Air tube that curls and opens a long finger of an exercise glove. It lies along a strap that does not stretch, its axis 11.1 mm above the strap's middle.

Y runs from the rear of the inlet.

- Inlet spigot: 8 mm across from Y 4.8, bead 8.5 at 11.6, end at 14. A ferrule of 9.5 mm bore is crimped over the tube from 4.8 to 10.8.
- Six collars: 9.7 mm bore, 6 mm wide, centred at Y 29 and every 17 mm on.
- Tip holder: 9.7 mm ring from Y 128 to 131.5, then a 12.2 mm room up to a wall at 136.9.
- Up to Y 15 it passes a hole of 11.6 mm; elsewhere 9 mm of radius is free.
- Pressure +150 kPa, vacuum −60 kPa.
- Thrust at least 14 N.
- Bends up to 38° between neighbouring collars.
- No leaks; 60,000 a year.

A 38° bend lengthens the axis by 0.66 × 11.1 = 7.4 mm in the 11 mm between two collars. Plain tube would have to stretch by two thirds, so the wall is folded: four round folds in each gap hold about 31 mm of it.

Crests of 16 mm leave 1 mm to the 9 mm limit. With roots of 9.6 mm and a 0.45 mm wall the mean diameter is 12.4 mm, and 150 kPa × 120 mm² gives 18 N.

Cuffs between the groups are 9.6 mm across and 1 mm thick, so the collars do not crush them. The neck has the same wall, and its 7.6 mm bore stretches over the 8 mm spigot. A closed 12 mm bulb fills the tip holder: its front pushes on the wall, and its shoulder pulls on the ring under vacuum.

Blow moulding in a 40 Shore D copolyester elastomer makes this in one piece, with no joint to leak. The thin folds and thick cuffs need a programmed parison, to be proved on samples.

The model, in CadQuery:

```python
"""Long bellows."""

import math
import cadquery as cq

PITCH, COLLAR_L, INLET_L, TIP_NOSE = 17, 6, 15, 4.5
LONG = 7
CREST_D, CUFF_D, BULB_D, FOLDS, CREST_R, VALLEY_R = 16, 9.6, 12, 4, 0.85, 0.35
FOLD_PITCH = (PITCH - COLLAR_L) / FOLDS
FOLD_WALL, CUFF_WALL, WALL_BLEND = 0.45, 1, 1
SHOULDER_T = 1
CLIP_SLOT = 1
BULKHEAD_T = 1.2
CUFF_PLAY = 0.1
TIP_RING, TIP_WALL = 3.5, 1.6
INLET_WALL = 1.6
SHOULDER_AT = INLET_WALL + CLIP_SLOT + BULKHEAD_T
NECK_FROM = SHOULDER_AT + SHOULDER_T


def seat(k):
    """How far the k-th collar stands from the rear of the inlet block."""
    return INLET_L + k * PITCH - COLLAR_L / 2


def folds_from(k):
    """Where the k-th group of folds begins."""
    return seat(k - 1) + COLLAR_L / 2


def on_arc(x, y, radius, angle):
    """The point at an angle on the circle about (x, y)."""
    return x + radius * math.cos(angle), y + radius * math.sin(angle)


def bellows_outline(groups, inside=False):
    """Half of the outside or the inside of a bellows, along Y: a neck, groups of round folds with a cuff for each collar, and a closed bulb."""
    thin, thick = (FOLD_WALL, CUFF_WALL) if inside else (0, 0)
    cuff, valley, crest = CUFF_D / 2 - thick, VALLEY_R + thin, CREST_R - thin
    low, high = CUFF_D / 2 + VALLEY_R, CREST_D / 2 - CREST_R
    turn = math.atan2(high - low, FOLD_PITCH / 2) + math.asin((CREST_R + VALLEY_R) / math.hypot(high - low, FOLD_PITCH / 2))
    ring = seat(groups) - COLLAR_L / 2 + TIP_RING + CUFF_PLAY + thick
    end = seat(groups) + COLLAR_L / 2 + TIP_NOSE - TIP_WALL - CUFF_PLAY - thick
    bulb = BULB_D / 2 - thick

    outline = cq.Workplane("XY").moveTo(0, NECK_FROM).lineTo(cuff, NECK_FROM)
    for first in map(folds_from, range(1, groups + 1)):
        outline = outline.lineTo(cuff, first - WALL_BLEND)
        for k in range(FOLDS + 1):
            y = first + k * FOLD_PITCH
            # the outermost valleys of a group are only half as long
            enter = turn if k > 0 else 0
            leave = -turn if k < FOLDS else 0
            outline = outline.lineTo(*on_arc(low, y, -valley, enter)).threePointArc(
                on_arc(low, y, -valley, (enter + leave) / 2), on_arc(low, y, -valley, leave)
            )
            if k < FOLDS:
                top = y + FOLD_PITCH / 2
                outline = outline.lineTo(*on_arc(high, top, crest, -turn)).threePointArc(
                    (high + crest, top), on_arc(high, top, crest, turn)
                )
        outline = outline.lineTo(cuff, y + WALL_BLEND)

    if inside:
        r = 1.15
        outline = outline.lineTo(cuff, ring - r).tangentArcPoint((r, r)).lineTo(bulb, ring).lineTo(bulb, end)
    else:
        r = 1
        outline = (
            outline.lineTo(cuff, ring)
            .lineTo(bulb - r, ring)
            .tangentArcPoint((r, r))
            .lineTo(bulb, end - r)
            .tangentArcPoint((-r, r))
        )
    return outline.lineTo(0, end).close()


groups = LONG

outer = bellows_outline(groups).revolve(360, (0, 0, 0), (0, 1, 0))
inner = bellows_outline(groups, inside=True).revolve(360, (0, 0, 0), (0, 1, 0))

result = outer.cut(inner)
```
